Hinge pin at both ends of the three electric actuators that lift a sweeper's brushes.

- Datum: one outer face of the actuator's fork. The fork is 24 wide, with a slot of 8.6 in its middle.
- A steel lug, 8 thick, stands in the slot. All holes are 10.
- At one end of each actuator the fork has a long slot instead of a hole, and can slide 45 across the pin.
- Force: 1,500 N at most.
- It is put in from one side in tight places, and must come out again in service without force.
- 360 a year.

A headed pin with an E-clip goes in and comes out from one side, with pliers only. The head is 15 mm across and 3 mm thick. The shank is 9.9 mm, so it slides into the 10 mm holes, with a 1 mm lead at its end.

From head to clip groove there are 24.5 mm, which gives the 24 mm fork half a millimetre of play. The groove is 8 mm in diameter and 1.1 mm wide, for a standard clip of 1 mm.

Strength is no issue. Each cheek takes 750 N about 6 mm from the lug's load, which bends the shank to some 48 MPa, and double shear adds 10 MPa. Wear matters more, as the slotted fork slides across the pin. So it is C45 rather than mild steel, turned from bar in one setting and zinc-plated.

The model, in FreeCAD:

```python
"""Actuator pin."""

import FreeCAD as App
import Part
from FreeCAD import Vector

SMALL_PIN_D = 10
SMALL_CLEVIS_W = 24


def spun(profile):
    """Revolves (radius, z) corners about the z axis."""
    points = [Vector(r, 0, z) for r, z in profile]
    face = Part.Face(Part.makePolygon(points + points[:1]))
    return face.revolve(Vector(0, 0, 0), Vector(0, 0, 1), 360)


def pin_profile(d, grip, groove, slot):
    """From the head's face: the shank, a groove for the E-clip and a lead-in."""
    r, end, lead = d / 2 - 0.05, grip + slot + 3.5, 1
    return [(r, 0), (r, grip), (groove / 2, grip), (groove / 2, grip + slot), (r, grip + slot), (r, end - lead), (r - lead, end), (0, end)]


result = spun([(0, -3), (7, -3), (7.5, -2.5), (7.5, 0), *pin_profile(SMALL_PIN_D, SMALL_CLEVIS_W + 0.5, 8, 1.1)])
Part.show(result)
```
